- The turning centre of a delivery robot's cargo door, on a fixed upright spindle.
- Datum: the top of the spindle's collar, z = 0. A circlip closes the bearing stack at z = 28.
- Bearings: two sealed 6001 (12 × 28 × 8 mm), at z = 0 to 8 and 20 to 28, with a spacer 16 mm across between their inner rings. The outer rings turn with this part.
- Door carrier: 3 mm steel sheet with a 36.2 mm centre hole. Its underside lies at z = 17. Four M4 × 8 button-head screws, heads 7.6 mm across, come from above on a 24 mm radius.
- Worst load: a hand presses down on the door with 50 N, 200 mm from the axis.
- Motion: 100° to and fro, 40° a second.
- Room: a gear segment passes below the carrier from radius 71 mm outward.
- 3,000 robots a year, one in each.

The door must not droop, so the two bearing seats have to be in line and square to the flange. I turn the hub from an aluminium slug in two set-ups, the second in soft jaws.

The hand's 50 N at 200 mm makes 10 N m. The bearings' centres are 20 mm apart, so each takes about 500 N, well within a 6001's static rating.

Each end has a seat 27.98 mm across and 8 mm deep, a press fit for the outer ring. Between the seats the bore narrows to 24 mm: that gives both rings a shoulder and clears the 16 mm spacer. The outside is 36 mm, which leaves 4 mm of wall round the bearings and centres the carrier's 36.2 mm hole.

The flange is 58 mm across and 5 mm thick, with its top at z = 17. On the 24 mm radius the screw heads stay 2 mm clear of the barrel. The four holes are tapped M4 right through, so no nuts are needed under the carrier.

CAD program (build123d, mm):

```python
"""Door hub."""

from build123d import *

UP = (Align.CENTER, Align.CENTER, Align.MIN)
DOWN = (Align.CENTER, Align.CENTER, Align.MAX)
BEARING = (12, 28, 8)
BEARING_SEAT = 27.98
HUB_D = 36
HUB_L = 28
HUB_BORE = 24
HUB_FLANGE, HUB_FLANGE_T, HUB_FLANGE_TOP, HUB_SCREW_R = 58, 5, 17, 24
CHAMFER = 0.5
FLIP = Rot(180, 0, 0)

with BuildPart() as hub:
    Cylinder(HUB_D / 2, HUB_L, align=UP)
    with Locations((0, 0, HUB_FLANGE_TOP)):
        Cylinder(HUB_FLANGE / 2, HUB_FLANGE_T, align=DOWN)
    with Locations(Pos(0, 0, HUB_L), FLIP):
        CounterBoreHole(HUB_BORE / 2, BEARING_SEAT / 2, BEARING[2])
    rims = hub.edges().filter_by(GeomType.CIRCLE).group_by(Axis.Z)
    chamfer(rims[0] + rims[-1], CHAMFER)
    with PolarLocations(HUB_SCREW_R, 4, 45):
        Hole(4 / 2)

result = hub.part
```
